- This axle joins a foot base to the frame of an artificial shin, which rocks on it by up to 28 degrees at every step.
- The base sits in the middle, 47.4 mm wide. A trough 28 mm wide opens its middle, so the 12 mm bore runs through two walls, each 9.7 mm thick.
- On each side a cheek of the frame carries a plain bush of 12 mm bore, from 24 to 31 mm off the middle. The axle's ends must also keep the cheeks from spreading.
- Load in a hard landing: 11 kN, shared by the two bushes.
- All wear must stay in the bushes; the base's bore is aluminium and must not be worn.
- Put in from one side with a small press. Sweat, mud and snow. 150 a year.

Each bush puts 5.5 kN on the axle about 8.7 mm outside the middle of the base's wall, which is 48 N m. At that section an M8 thread runs through the core, and the remaining ring sees about 355 MPa, low for hardened stainless 420. I turn it from bar, tap both ends, harden it and grind it to 11.97 mm, so that the bushes run on a smooth, hard face.

To keep the base's bore from wearing, the axle must not turn in it. A full-length press fit would have to be forced through both walls, 19.4 mm of aluminium. Only one land is thicker, 12.03 mm over 8 mm near the left end, with a 1 mm ramp on each side. The axle slides in from the left and gets tight only at the end. The bushes are pressed into the cheeks after it, from outside, for the land would scrape the left one's bore.

Its length is 62.2 mm, 0.1 mm beyond each bush's outer face. Washers screwed to the ends hold the cheeks without pinching them.

The part in CadQuery (millimetres):

```python
"""Ankle axle, drawn along z from the middle of the foot base; its left end is at -z."""

import math
import cadquery as cq

LEAD = 0.4  # lead-in of pin ends
RUNNING = 0.03  # comes off a pin
PRESS = 0.03  # goes on a pin's land
END_PLAY = 0.1
PITCH = {3: 0.5, 4: 0.7, 5: 0.8, 6: 1, 8: 1.25}
TAP_DRILL = {3: 2.5, 4: 3.3, 5: 4.2, 6: 5, 8: 6.8}
RUN_OUT = 3  # pitches of drilled hole under a thread
DRILL_POINT = 140
PIN_THREAD = {5: 12, 6: 13, 8: 14}  # depth in the pins' ends
LAND_L, LAND_RAMP = 8, 1  # a pressed pin is tight only where it goes in last
CHEEK_IN = 24
AXLE_D = 12
BUSH_WALL = 1
BUSH_Y = 30
PIVOT_HALF = BUSH_Y + BUSH_WALL + END_PLAY
BASE_HALF = CHEEK_IN - 0.3


def revolved(profile):
    """The solid that a (radius, z) profile sweeps about z."""
    return cq.Workplane("XZ").polyline(profile).close().revolve(360, (0, 0, 0), (0, 1, 0))


def drilled_depth(thread, depth):
    return depth + RUN_OUT * PITCH[thread]


def tapped(thread, depth):
    """A blind tapped hole with its drilled run-out, down from z = 0."""
    core, floor = TAP_DRILL[thread] / 2, drilled_depth(thread, depth)
    point = core / math.tan(math.radians(DRILL_POINT / 2))
    return revolved([(0, 0), (0, -floor - point), (core, -floor), (core, -depth), (thread / 2, -depth), (thread / 2, 0)])


def land_profile(d, land):
    """(radius, z) of the land with its two ramps."""
    land_d, start, end = land
    return [(d / 2, start - LAND_RAMP), (land_d / 2, start), (land_d / 2, end), (d / 2, end + LAND_RAMP)]


d, length, thread = AXLE_D - RUNNING, 2 * PIVOT_HALF, 8
land = (AXLE_D + PRESS, LAND_RAMP - BASE_HALF, LAND_RAMP + LAND_L - BASE_HALF)

pin = revolved(
    [
        (0, -length / 2),
        (d / 2 - LEAD, -length / 2),
        (d / 2, -length / 2 + LEAD),
        *land_profile(d, land),
        (d / 2, length / 2 - LEAD),
        (d / 2 - LEAD, length / 2),
        (0, length / 2),
    ]
)
hole = tapped(thread, PIN_THREAD[thread]).translate((0, 0, length / 2))

result = pin.cut(hole).cut(hole.mirror("XY"))
```
